Behind the bumper of a robot vacuum sits a line-laser obstacle camera, which needs a clear infrared view through a dark, closed front. Taking the middle of the bumper's opening as datum, 52.5 mm over the floor, the opening is 100 x 31 mm with 14 mm corners, in a wall 2.4 mm thick that can be recessed from outside; the wall's outer face has a radius of 174.6 mm and leans back 0.6°, and the camera's three lenses sit at 0 and 17 mm each side, about 13 mm behind that face. The 3.6 kg robot bumps into furniture at 0.33 m/s, or 0.2 J a knock, and 50,000 windows a year are wanted.

The window must pass infrared, hide the camera and survive being the first thing to hit a chair leg. Polycarbonate does this if its dark tint is a dye that passes infrared (carbon black would block it), and it is tough enough for repeated knocks of 0.2 J. Polished mould halves keep both faces clear.

It follows the bumper's curve, so the front stays smooth. Across its width that curve is 8 mm deep, so a flat sheet wouldn't lie in place.

The outline is 106 x 37 mm, which gives a 3 mm ledge all round for adhesive. The thickness is 1.3 mm and constant, so the lenses look through an even layer. Set flush, it leaves 1.1 mm of the bumper's wall behind it as the ledge, and a knock presses the window onto that ledge.

A groove 1 mm wide and 0.3 deep frames a field of 48 x 23 mm in the outer face. It lies outside all three lenses, but not outside every view: its inner edge is 7 mm beside an outer lens's axis and 10.6 mm ahead of the lens, so it crosses what that lens sends or sees at about 33° to the side. If the camera's data sheet gives the outer lenses a wider angle than that, leave the groove out before the mould is made.

CAD program (CadQuery, mm):

```python
"""Front window. The origin is on the floor, in the axis of the bumper's curve; the front is -y and z is up. The middle of the opening is at y = -174.6, z = 52.5."""

import math
import cadquery as cq

DRAFT = 0.6
BODY_R = 175
BELLY_Z = 10
LIP_TOP = 80.6
WINDOW_W, WINDOW_H, WINDOW_Z, WINDOW_T = 106, 37, 52.5, 1.3
FRAME_W, FRAME_H = 49, 24


def bumper_skin(depth=0, top=LIP_TOP):
    """The bumper's outer face, or a face that lies so deep under it."""
    height = top - BELLY_Z
    r = BODY_R - depth
    cone = cq.Solid.makeCone(r, r - height * math.tan(math.radians(DRAFT)), height, cq.Vector(0, 0, BELLY_Z))
    return cq.Workplane(obj=cone)


def pad_y(width, height, r):
    """A rounded outline about the middle of the window, extruded through the bumper's front."""
    return (
        cq.Workplane("XZ", origin=(0, -150, WINDOW_Z))
        .rect(width, height)
        .extrude(BODY_R + 1 - 150)
        .edges("|Y")
        .fillet(r)
    )


def frame(grow):
    return pad_y(FRAME_W + 2 * grow, FRAME_H + 2 * grow, 2 + grow)


groove = frame(0.5).cut(frame(-0.5)).cut(bumper_skin(0.3))
window = (
    pad_y(WINDOW_W, WINDOW_H, 17)
    .intersect(bumper_skin())
    .cut(bumper_skin(WINDOW_T))
    .cut(groove)
)

result = window
```
